- Presses a flat heater against a tray through two sponge strips. Datum: bay centre, z = 0 at this part's upper face, mm.
- Six M3 screws at x ±50.8, y -56, 0 and 56. Spacers 10 across bear on z = 0 there.
- Sponge strips: 40 x 130, centred at x ±25, y -7, stuck to this part; together they push down with 360 N.
- Heater: 90 x 144. Its two lead sleeves, 7 x 10, hang through z = 0 at (±10, 64).
- Sensor boss: 8 across, ends at z = 0 at the centre. Its lug hangs below that, with barrel and leads toward -y as far as y -15.
- Room: housing bosses begin at x ±61.9; insulation lies 6.7 below z = 0.
- Up to about 130 °C, dry. 5,000 a year.

What counts is that the sheet stays nearly flat under 360 N while held only along two edges. With the strips' load centred 25.8 mm inside the screws, the bending moment is 180 x 25.8 = 4,640 N mm. At the weakest section 107 mm of width is left, so 2 mm steel sees about 65 MPa and bows roughly 0.3 mm, which the soft strips take up.

A flat blank of galvanised steel, laser cut, needs no bends and no tool. It measures 111 x 144 mm: as long as the heater, with about 3 mm of metal outside each 3.6 mm screw hole.

A slot 9 mm wide and 22 mm long at the centre lets the sensor's lug and barrel hang through the sheet. A notch 30 mm wide, from y 57.5 to the edge, clears the lead sleeves by 1.5 mm a side. Outer corners have a 3 mm radius.

CAD program (build123d, mm):

```python
"""Clamp sheet. Drawn with its lower face on z = 0, so the brief's z = 0, the upper face, is z = 2 here."""

from build123d import *

HEATER_L = 144
CLAMP_W = 111
CLAMP_T = 2
CLAMP_HOLE = 3.6
SHEET_R = 3
CLAMP_X, CLAMP_ROW, NOTCH = 50.8, (-56, 0, 56), (30, 57.5)  # notch for the heater's leads: width, y of its root
CLAMP_SCREWS = [(x, y) for x in (-CLAMP_X, CLAMP_X) for y in CLAMP_ROW]
SENSOR_HOLE = 9
SENSOR_SLOT = 13

with BuildPart() as sheet:
    with BuildSketch() as flat:
        Rectangle(CLAMP_W, HEATER_L)
        with Locations((0, NOTCH[1])):
            Rectangle(NOTCH[0], HEATER_L, align=(Align.CENTER, Align.MIN), mode=Mode.SUBTRACT)
        fillet(flat.vertices(), SHEET_R)
        with Locations(*CLAMP_SCREWS):
            Circle(CLAMP_HOLE / 2, mode=Mode.SUBTRACT)
        with Locations((0, -SENSOR_SLOT / 2)):
            SlotCenterToCenter(SENSOR_SLOT, SENSOR_HOLE, rotation=90, mode=Mode.SUBTRACT)
    extrude(amount=CLAMP_T)

result = sheet.part
```
